An electrode ring is clamped to its cable by one M1.6 x 4 screw, tightened to 0.02 N m. This part is the screw's thread. Heights in mm from the underside of the ring's floor, where the clamping force is taken:

- Nylon floor 0 to 0.8; circuit tab to 1.1; spacer to 1.9; small circuit board to 2.5; then the cap, which must seat on the board.
- The floor's hole is 2.6 across. Tab, spacer and board have 2.5 holes and must be centred by this part.
- The screw comes from above; its tip ends at 0.1.
- Below the floor are 0.5 of room and then the wearer's finger. There is a hexagonal pocket, 4.2 across flats.
- Sweat; rings are changed often.
- 1,000 a year.

The screw pulls about 0.02 / (0.2 x 0.0016) = 62.5 N. A thread cut in nylon would wear out with repeated changes, so the thread is in metal and the force goes into a head under the floor. The head is a hexagon, 4 mm across flats and 0.4 thick. It bears on some 8.5 mm² of nylon, about 7.3 N/mm², can't turn in its pocket, and stays 0.1 clear of the lug's skin side.

The body is 2.4 mm across, so it centres tab, spacer and board within 0.05. At 2.2 long it reaches into the board but ends 0.3 below the cap, so the cap always seats first. The wall round the thread is 0.4 mm and carries about 25 N/mm². A 0.1 chamfer leads the parts on.

It is turned from hexagon bar, so the head's flats need no milling. The bar must be stainless 316L, which stands sweat. 303 cuts more cleanly at this size, but its sulphur lets sweat pit it, and it gives off more nickel, close to the finger.

The model, in build123d:

```python
"""Stud insert."""

from build123d import *

INSERT_D = 2.4
INSERT_L = 2.2
INSERT_AF = 4
INSERT_HEAD_T = 0.4
INSERT_LEAD = 0.1
STUD_D = 1.6
UP = (Align.CENTER, Align.CENTER, Align.MIN)

with BuildPart() as insert:
    with BuildSketch():
        RegularPolygon(INSERT_AF / 2, 6, major_radius=False, rotation=90)
    extrude(amount=-INSERT_HEAD_T)
    Cylinder(INSERT_D / 2, INSERT_L, align=UP)
    chamfer(insert.edges().sort_by(Axis.Z)[-1], INSERT_LEAD)
    Cylinder(STUD_D / 2, 2 * INSERT_L, mode=Mode.SUBTRACT)

result = insert.part
```
